An optical encoder's glass disc has to turn with a motor shaft at up to 6000 rpm, centred within 0.01. This part joins the two. z = 0 is the face it is clamped against; z runs away from the motor.

- Shaft tail: 5.99 across, up to z = 4.5, with an M3 thread in its end. An M3 x 12 screw with a 0.8 washer is at hand.
- Disc: 26 outside, 9 bore, 1 thick, front face at z = 5. Under a microscope it is shifted to within 0.005 of this part's axis before it is fixed.
- Below: a fixed plate from z = -2 to -0.5 with an 11.5 hole, and a light source up to z = 4.3, no nearer to the axis than 7.4.
- Above: a fixed board from z = 8 to 9.6 with a 10.5 hole.

The part must stay captive between plate and board before assembly. With everything in place, a key must turn and hold it from above while the screw is tightened. 50,000 a year.

Concentricity rules here, so the hub is turned from 6061-T6 bar, with bore, disc seat and neck cut in one chucking.

The 6 mm bore has 0.01 mm of play on the tail, so it sits at most 0.005 mm off centre. With the disc's own 0.005 mm that uses up the whole 0.01 mm, so the bore must not come out over size: it is finished to between 5.992 and 6.000 mm. It is 5 mm deep, so the hub seats on its face and not on the tail's end. The screw bears on a 7 mm end wall at z = 12 and still has about 3.7 mm in the shaft.

A flange 13 mm across carries the disc at z = 5. It is wider than the plate's 11.5 mm hole, so the hub cannot drop out, and it clears the light source by 0.9 mm. The 10 mm body below ends 0.5 mm above the plate, and is narrow enough to enter the hole if the loose hub sinks.

The neck is 8.7 mm. In the disc's 9 mm bore that leaves 0.15 mm each way for centring before the glue cures. It passes through the board, and its last 2.2 mm have flats 7 mm apart. They begin 0.2 mm above the board, where the key reaches them.

The model, in FreeCAD:

```python
"""Disc hub."""

import FreeCAD as App
import Part
from FreeCAD import Vector

LEAD_IN = 0.3
CLEAR = {2: 2.4, 2.5: 2.9, 3: 3.4, 5: 5.5}
TAIL_D = 6
HUB_D, HUB_L, HUB_FLANGE_D, HUB_FLANGE_AT, DISC_SEAT, HUB_END_T = 10, 12, 13, 3.5, 5, 7
HUB_NECK_D, HUB_FLATS, HUB_FLATS_L = 8.7, 7, 2.2  # the neck leaves room to centre the disc; its flats stand above the board, for the phasing key


def section(*points):
    """Half section of a round piece, from (radius, z) corners."""
    corners = [Vector(r, 0, z) for r, z in points]
    return Part.Face(Part.makePolygon(corners + corners[:1]))


HUB_OUTSIDE = [(HUB_NECK_D / 2 - LEAD_IN, HUB_L), (HUB_NECK_D / 2, HUB_L - LEAD_IN), (HUB_NECK_D / 2, DISC_SEAT),
               (HUB_FLANGE_D / 2, DISC_SEAT), (HUB_FLANGE_D / 2, HUB_FLANGE_AT), (HUB_D / 2, HUB_FLANGE_AT), (HUB_D / 2, LEAD_IN), (HUB_D / 2 - LEAD_IN, 0)]
HUB_INSIDE = [(TAIL_D / 2 + LEAD_IN, 0), (TAIL_D / 2, LEAD_IN), (TAIL_D / 2, HUB_L - HUB_END_T), (CLEAR[3] / 2, HUB_L - HUB_END_T), (CLEAR[3] / 2, HUB_L)]

hub = section(*HUB_OUTSIDE, *HUB_INSIDE).revolve(Vector(0, 0, 0), Vector(0, 0, 1), 360)
for x in (HUB_FLATS / 2, -HUB_FLATS / 2 - HUB_NECK_D):
    hub = hub.cut(Part.makeBox(HUB_NECK_D, HUB_NECK_D, HUB_FLATS_L, Vector(x, -HUB_NECK_D / 2, HUB_L - HUB_FLATS_L)))

result = hub
Part.show(result)
```
